This is the driven half of a coupling that must leave half a turn free whenever the drive reverses. Take the shoulder of the driven shaft as zero, heights upward. The shaft end is 25 mm in diameter and runs on through the coupling. It carries a square-ended key, 8 x 7 mm, from 0 to 32 mm. The driving half is 48 mm outside and 25.2 mm inside; it has one dog of a quarter turn from 33 to 42 mm, and is solid above that. One of our driving faces must stand 90° from the key, the other just short of 180°, both counted anticlockwise as seen from above. The torque is 120 N m either way, at a few turns a minute, in oil. Yearly need: 300.

Half a turn free, with a quarter taken by the other dog, leaves a quarter for mine. The sleeve is turned from C45 bar to 48 mm, the size of its partner, and three quarters of its end are milled away. The dog that stays spans 89.6°, which gives 180.4° of free travel.

The body is 32 mm long, the length of the key. At 120 N m the key presses with 9,600 N on 32 x 3 mm, or 100 MPa. The dog rises 9 mm further, to 41 mm, and so stays 1 mm short of the partner's solid face. The dogs meet over 8 mm of height and 11.4 mm of width: 120,000 / 18.3 = 6,560 N, or 72 MPa. Bore and keyway run right through, so the keyway can be broached.

The model, in CadQuery:

```python
"""Coupling sleeve."""

import math
import cadquery as cq

STUB_D = 25
KEY_W = 8
KEYWAY_DEPTH = 3.3
COUPLING_D, COUPLING_Z, DOG_Z, DOG_H = 48, 952, 984, 10


def keyed_bore(d, z0, z1):
    bore = cq.Workplane("XY", origin=(0, 0, z0)).circle(d / 2).extrude(z1 - z0)
    keyway = cq.Workplane("XY", origin=(0, 0, z0)).box(
        d / 2 + KEYWAY_DEPTH, KEY_W, z1 - z0, centered=(False, True, False)
    )
    return bore.union(keyway)


def make_coupling_sleeve():
    length = DOG_Z - COUPLING_Z
    sleeve = (
        cq.Workplane("XY")
        .circle(COUPLING_D / 2)
        .extrude(length + DOG_H - 1)
        .edges("%CIRCLE")
        .chamfer(1)
    )
    # its quarter dog and the driving half's leave half a turn free on reversal
    r = COUPLING_D
    clearance = (
        cq.Workplane("XY", origin=(0, 0, length))
        .polyline([
            (0, 0),
            (-r, r * math.tan(math.radians(180 - 179.6))),
            (-r, -r),
            (r, -r),
            (r, r),
            (0, r),
        ])
        .close()
        .extrude(DOG_H)
    )
    return sleeve.cut(clearance).cut(keyed_bore(STUB_D, 0, length + DOG_H))


result = make_coupling_sleeve()
```
